Drive wheel for a rubber track; 600 a year. Widths are from the track's centre plane.
- Track: 60 mm pitch, band 14 mm thick, steel cords 7 mm from its inner face. The windows for the teeth are 34 mm long and 22 mm wide. Guide lugs start 18 mm out on both sides.
- At 75 rpm the track must run at 3.25 km/h.
- Shaft: 25 mm, with an 8 x 7 x 40 key, ending 22 mm outboard. A sleeve's face lies 23 mm inboard. A washer 38 mm across, drawn up by a bolt in the shaft's end, must clamp the wheel.
- Torque: 89 N m rated, 141 N m peak, in both directions.
- Stones and mud get between wheel and track.

3.25 km/h is 54 m a minute, or 0.72 m a turn: twelve pitches, so twelve teeth. The band bends about its cords, so the rim's radius is 12 x 60 / 2π - 7 = 107.6 mm. A larger rim would climb out of the windows.

The teeth are 13 mm high, about 28 mm long at the root and 14 at the tip, which leaves 6 mm in the window for mud and stretch. The rim is 18 mm wide, with 2 mm free a side.

It is cast steel, for stones and shock. Rubber doesn't need accurate flanks, so the teeth stay as sand cast, with 2 degrees of draft from the middle. Only the hub is machined: turned to 45 mm over its inboard 10 mm as a grip for the lathe, bored, broached and faced to 46 mm, 1 mm past the shaft's end, so the washer clamps it. At peak the key's flank carries 11.3 kN on 96 mm², 118 MPa.

Six 44 mm holes in the 6 mm web save about 0.4 kg.

The part in CadQuery (millimetres):

```python
"""Sprocket."""

import math
import cadquery as cq

EDGE = 0.5  # lead-in on seats and bores
DRAFT = 2  # of the castings
PITCH = 60
CORD = 7
SPROCKET_TEETH = 12
SPROCKET_R = SPROCKET_TEETH * PITCH / math.tau - CORD
TOOTH_H, TOOTH_ROOT, TOOTH_TIP, SPROCKET_W = 13, 28, 14, 18
SPROCKET_HUB_D, SPROCKET_HUB_L, SPROCKET_GRIP_D, SPROCKET_GRIP_L = 50, 46, 45, 10
SPROCKET_RIM_R, SPROCKET_HOLE_D, SPROCKET_HOLE_R, SPROCKET_KEY = 96, 44, 66, "8x7x40"
WEB, WEB_HOLES, CAST_FILLET = 6, 6, 4
KEYS = {"5x5x16": (5, 5, 16, 3, 2.3), "6x6x20": (6, 6, 20, 3.5, 2.8), "8x7x25": (8, 7, 25, 4, 3.3), "8x7x40": (8, 7, 40, 4, 3.3)}  # DIN 6885: b, h, l, t1, t2
TIGHT = 0.01  # oversize for a bearing's press fit at the shaft's far end, not under the wheel
HALF_SHAFT = [(25 + TIGHT, 59), (32, 166), (25, 79)]  # the shaft's steps, diameter and length; the wheel sits on the last


def recess(hub_d, hub_l, rim_r):
    """The hollow between a cast wheel's hub and its rim, on one side of the web."""
    top, lean = hub_l / 2, math.tan(math.radians(DRAFT + 1))
    foot, deep = WEB / 2, hub_l / 2 - WEB / 2
    points = [(hub_d / 2, top), (hub_d / 2 + lean * deep, foot), (rim_r, foot), (rim_r + lean * deep, top)]
    profile = cq.Sketch().polygon([*points, points[0]]).vertices("<Y").fillet(CAST_FILLET).reset()
    return cq.Workplane("XZ").placeSketch(profile).revolve(360, (0, 0, 0), (0, 1, 0))


def web_hole(d):
    return (
        cq.Workplane("XZ")
        .polyline([(0, -WEB), (d / 2 + 1, -WEB), (d / 2, 0), (d / 2 + 1, WEB), (0, WEB)])
        .close()
        .revolve(360, (0, 0, 0), (0, 1, 0))
    )


def sprocket_casting():
    tooth = [(-4, -TOOTH_ROOT / 2 - 2), (TOOTH_H, -TOOTH_TIP / 2), (TOOTH_H, TOOTH_TIP / 2), (-4, TOOTH_ROOT / 2 + 2)]
    toothed = (
        cq.Sketch()
        .circle(SPROCKET_R)
        .parray(SPROCKET_R, 0, 360, SPROCKET_TEETH)
        .polygon([*tooth, tooth[0]])
        .reset()
        .clean()
        .vertices()
        .fillet(CAST_FILLET)
        .reset()
    )
    hub = cq.Workplane("XY").circle(SPROCKET_HUB_D / 2 + 10).extrude(SPROCKET_HUB_L / 2, both=True)
    hollow = recess(SPROCKET_HUB_D, SPROCKET_HUB_L, SPROCKET_RIM_R)
    hole = web_hole(SPROCKET_HOLE_D).val()
    holes = (
        cq.Workplane("XY")
        .polarArray(SPROCKET_HOLE_R, 30, 360, WEB_HOLES)
        .eachpoint(lambda loc: hole.moved(loc))
    )
    return (
        cq.Workplane("XY")
        .placeSketch(toothed)
        .extrude(SPROCKET_W / 2, taper=DRAFT)
        .mirror("XY", union=True)
        .union(hub)
        .cut(hollow)
        .cut(hollow.mirror("XY"))
        .cut(holes)
    )


d, end = HALF_SHAFT[-1][0], SPROCKET_HUB_L / 2
b, _, _, _, deep = KEYS[SPROCKET_KEY]

grip = (
    cq.Workplane("XY", origin=(0, 0, -end))
    .circle(SPROCKET_HUB_D)
    .circle(SPROCKET_GRIP_D / 2)
    .extrude(SPROCKET_GRIP_L)
)
keyway = cq.Workplane("XY").box(d / 2 + deep, b, SPROCKET_HUB_L, centered=(False, True, True))

result = (
    sprocket_casting()
    .cut(grip)
    .cut(cq.Workplane("XY").circle(d / 2).extrude(end, both=True))
    .faces("<Z or >Z")
    .edges(cq.selectors.RadiusNthSelector(0))
    .chamfer(EDGE)
    .cut(keyway)
)
```
